A sprung drive wheel on a hospital robot moves 15 mm up and down from its rest position, and four of these vertical guides, two per wheel, keep it in line. On each run two sealed linear ball bearings of 12 mm bore, 38 mm between centres, which can load it with a couple of 19 N m when the robot tips over sideways; rubber sleeves of 11.7 mm bore grip it near the ends. It stands between two blocks whose seats face each other 128 mm apart, each with an 8 mm hole running 10 mm on to a plate, 6 mm thick below and 3 mm above, with a 5.5 mm hole on the same axis; 100 are needed a year.

Balls run straight on this surface, so it has to be hard and ground. I buy 12 mm hardened shaft and turn only the ends. The bending moment cannot exceed the whole couple: 19,000 N mm over a section modulus of 170 mm³ is 112 MPa, low for this steel.

The shoulders are 128 mm apart and set the distance between the blocks. Beyond each is a 7.97 mm spigot, a close fit in the 8 mm hole. It is 9.5 mm long in a hole of 10, so a screw pulls the shoulder on to its seat before the end can touch the plate.

Each end is tapped M5, 16 mm deep, with the drill going to 20. An M5 × 16 screw through the plate then ties shaft, block and plate together. Small chamfers at the shoulders and tips help the bearings and blocks on.

The model, in build123d:

```python
"""Guide. A ground shaft with a spigot and a tapped hole at each end; its middle is z = 0."""

import math
from build123d import *

BASE_Z, BASE_T = 100, 6
BASE_TOP = BASE_Z + BASE_T
LOWER_POST = 148
EQUIPMENT_Z = BASE_TOP + LOWER_POST
LEAD_IN = 0.5
GUIDE_D = 12
SPIGOT_D = 8
BLOCK_T = 12
SEAT_DEPTH = 2
LOWER_SEAT_Z, UPPER_SEAT_Z = BASE_TOP + BLOCK_T - SEAT_DEPTH, EQUIPMENT_Z - BLOCK_T + SEAT_DEPTH
SPIGOT_L = BLOCK_T - SEAT_DEPTH - 0.5
GUIDE_L = UPPER_SEAT_Z - LOWER_SEAT_Z
GUIDE_SPIGOT = SPIGOT_D - 0.03
GUIDE_THREAD, GUIDE_DRILL = 16, 20

end, point = GUIDE_L / 2 + SPIGOT_L, 2.1 / math.tan(math.radians(59))
with BuildPart() as guide:
    with BuildSketch(Plane.XZ):
        Polygon((0, 0), (GUIDE_D / 2, 0), (GUIDE_D / 2, GUIDE_L / 2 - 0.3), (GUIDE_D / 2 - 0.3, GUIDE_L / 2), (GUIDE_SPIGOT / 2, GUIDE_L / 2), (GUIDE_SPIGOT / 2, end - LEAD_IN),
                (GUIDE_SPIGOT / 2 - LEAD_IN, end), (2.5, end), (2.5, end - GUIDE_THREAD), (2.1, end - GUIDE_THREAD), (2.1, end - GUIDE_DRILL), (0, end - GUIDE_DRILL - point), align=None)
    revolve(axis=Axis.Z)
    mirror(about=Plane.XY)

result = guide.part
```
